- Job: closes an opening in the top of a window cleaning robot, hides the board behind it, and lets the infrared remote through.
- Opening: a round-ended slot, 44.3 x 19.3 mm, with upright walls, in an ABS cover 2 mm thick. Datum: its centre.
- The cover's outside is hollow along the short way, with a radius of 260 mm, and slopes 14° at the datum. The window should lie flush with it.
- Free land behind the cover: from 12 mm uphill of the datum, where a button's collar stands, to 13 mm downhill, where lamp bosses begin.
- A connector on the board comes within 1.4 mm of the cover's inside.
- Splashes, cleaning fluid, 0 to 40 °C. No load but a finger.
- 50,000 a year.

The window must look black and still pass infrared, so it is moulded in PC with a dye that is clear to infrared.

The part that shows is 44 x 19 mm, which leaves 0.15 mm all round in the opening. Its face follows the cover's hollow, so no edge stands up to catch a cloth or hold water.

Behind the cover a flange reaches 1.8 mm further out all round. It is 1.1 mm thick, which clears the connector, and gives about 190 mm² for the adhesive, which also seals the joint. It ends inside the land between collar and bosses. A finger pushes against the bond and not against a shoulder. I accept that, because a ledge in front would break the flush face.

Through the flange the piece would be 3.1 mm thick in the middle. A recess from behind leaves a pane of 1.8 mm and a rim just as thick, so it cools evenly and shows no sink marks.

The model, in build123d:

```python
"""Dark window, drawn in its place on the robot: z = 0 is the glass, and x runs downhill from the robot's middle.

The centre of the opening, on the cover's outside, is at x = 72, y = 0, z = 69.9; its long way lies along y.
"""

import functools
import math
from build123d import *

WALL = 2
TOP_Z, HUMP_R, HUMP_ANGLE, RAMP, HOLLOW_R = 85, 145, 17, 18.4, 260  # top face: hump, straight ramp, hollow run-out
WINDOW_X, WINDOW_L, WINDOW_W = 72, 44, 19


def polar(r, degrees):
    return r * math.cos(math.radians(degrees)), r * math.sin(math.radians(degrees))


def tan(degrees):
    return math.tan(math.radians(degrees))


def grown(plan, by):
    wire = plan.faces()[0].outer_wire()
    return Face(wire.offset_2d(by, kind=Kind.INTERSECTION) if by else wire)


def drafted(plan, z0, z1, draft=1, grow=0):
    """The outline, grown by grow, stands at z0 and leans in toward z1 (or out, with a negative draft)."""
    first, last = grown(plan, grow), grown(plan, grow - abs(z1 - z0) * tan(draft))
    return Solid.make_loft([Pos(0, 0, z0) * first.outer_wire(), Pos(0, 0, z1) * last.outer_wire()], ruled=True)


def slot_plan(x, y, long, wide, angle=0):
    with BuildSketch() as plan:
        with Locations((x, y)):
            SlotOverall(long, wide, rotation=angle)
    return plan.sketch


RAMP_START = (HUMP_R * math.sin(math.radians(HUMP_ANGLE)), TOP_Z - HUMP_R * (1 - math.cos(math.radians(HUMP_ANGLE))))
RAMP_END = tuple(Vector(RAMP_START) + Vector(polar(RAMP, -HUMP_ANGLE)))[:2]
HOLLOW_CENTRE = tuple(Vector(RAMP_END) + Vector(polar(HOLLOW_R, 90 - HUMP_ANGLE)))[:2]


@functools.cache
def under_roof(depth):
    """All that lies more than depth below the top face."""
    hump = [Vector(0, TOP_Z - HUMP_R) + Vector(polar(HUMP_R - depth, 90 + k * HUMP_ANGLE)) for k in (1, 0, -1)]
    right = [Vector(HOLLOW_CENTRE) + Vector(polar(HOLLOW_R + depth, a - 90)) for a in (-HUMP_ANGLE, -7, 6)]
    left = [Vector(-p.X, p.Y) for p in right]
    with BuildPart() as under:
        with BuildSketch(Plane.XZ):
            with BuildLine():
                for arc in (hump, right, left):
                    ThreePointArc(*arc)
                Line(hump[2], right[0])
                Line(hump[0], left[0])
                Polyline(left[2], (left[2].X, -20), (right[2].X, -20), right[2])
            make_face()
        extrude(amount=120, both=True)
    return under.part


plan = slot_plan(WINDOW_X, 0, WINDOW_L, WINDOW_W, 90)
with BuildPart() as window:
    add(drafted(plan, 55, 85, 0, 1.8))  # the flange, bonded behind the cover
    add(under_roof(WALL), mode=Mode.INTERSECT)
    add(drafted(plan, 55, 85, 0))
    add(under_roof(0), mode=Mode.INTERSECT)
    add(under_roof(WALL + 1.1), mode=Mode.SUBTRACT)
    add(drafted(plan, 55, 85, 0, -1.8) & under_roof(1.8), mode=Mode.SUBTRACT)

result = window.part
```
